- Supports one corner of a robot's plastic hood on the steel frame inside it.
- Datum: the centre of the M6 screw that holds the hood's bracket down.
- Frame: a 25.4 mm square steel tube below. Its outer face runs 17 to 20 mm inboard of the screw, depending on the corner.
- The bracket's flat foot stands on the lug. It bends up toward the hood's skin 28 mm outboard of the screw, and has its own nut.
- The screw goes in from below, beside the tube.
- The hood's position is set by the bracket, so the screw needs some play.
- Load: 200 N up or down at the screw, from someone leaning on the hood or lifting it.
- Dry to damp. Four per robot, 1,200 a year.

What is needed is a small shelf that sticks out beside a tube. A flat tab welded on top of the tube does it: laser-cut S235, coated together with the frame.

It is 54 mm long and 30 wide. From the screw it runs 42 mm inboard, which covers 22 to 25 of the tube's 25.4 mm at every corner, so one shape serves all four. Outboard it stops after 12 mm, well short of the bracket's bend and the hood's skin.

The load hangs up to 20 mm off the tube: 200 N × 20 mm = 4.0 Nm. At 4.76 mm thick the section modulus is 113 mm³, and the stress 35 MPa. The shelf stays flat under the bracket's foot.

A 6.6 mm clearance hole gives the screw its play, and the thread is in the bracket's nut. The corners are rounded to 5 mm, since hands work near them.

The model, in CadQuery:

```python
"""Hood lug. Welded on the hood's rail; a bracket of the shell stands on it, and is screwed from below."""

import cadquery as cq

MEDIUM = 4.76
CLEAR = {3: 3.4, 4: 4.5, 5: 5.5, 6: 6.6, 8: 9, 10: 11}
HOOD_LUG = (30, 54)


width, length = HOOD_LUG
lug = (
    cq.Workplane("XY")
    .center(12 - length / 2, 0)
    .rect(length, width)
    .extrude(MEDIUM)
    .edges("|Z")
    .fillet(5)
)
hole = cq.Workplane("XY").circle(CLEAR[6] / 2).extrude(MEDIUM)

result = lug.cut(hole)
```
